Each plush ear of a cat toy gets a shiny gold accent in its middle, sewn on by its edge. The ear has an oval hollow for it, 1.2 mm deep, with a flat floor 13 mm long and 5.5 mm wide. The accent should lie flat on that floor, point along the ear, and catch the light from above, so it shouldn't sink below the ear's surface. Cats will lick and chew it: no hard or sharp points, and nothing that flakes off in bits. There are two ears to a toy, which makes 400,000 a year.

A soft, flat accent that is sewn down can be cut straight from sheet, so this is padded metallic cloth, cut on a steel-rule die.

The cloth is 1.5 mm thick. In a hollow of 1.2 mm it stands 0.3 mm proud and catches the light. Its gold must be woven in, as yarn with the metal sealed between two films: foil or glitter on the surface would flake off under a cat's teeth. The die leaves a raw edge that can fray, so the stitches must go over it all round.

The outline starts as a rhombus of 16 × 5.4 mm, which points along the ear. Its tips are rounded to 0.8 mm, so there is no sharp point to lift or prick, and its sides to 12 mm, which makes it a slim leaf. After rounding it measures about 12.6 × 4.1 mm. That leaves 0.2 mm at each end of the floor and 0.7 mm at each side, so the patch lies flat and the needle can reach its edge. It is the same both ways round, so it can't be sewn on backwards.

The part in CadQuery (millimetres):

```python
"""Ear centre."""

import cadquery as cq

GOLD_L, GOLD_W, GOLD_T, GOLD_TIP_R, GOLD_SIDE_R = 16, 5.4, 1.5, 0.8, 12  # rhombus before its corners are rounded
GOLD_OUTLINE = [(GOLD_L / 2, 0), (0, GOLD_W / 2), (-GOLD_L / 2, 0), (0, -GOLD_W / 2)]

patch = (
    cq.Workplane("XY")
    .polyline(GOLD_OUTLINE)
    .close()
    .extrude(GOLD_T)
    .edges("<X or >X")
    .fillet(GOLD_TIP_R)
    .edges("<Y or >Y")
    .fillet(GOLD_SIDE_R)
)

result = patch
```
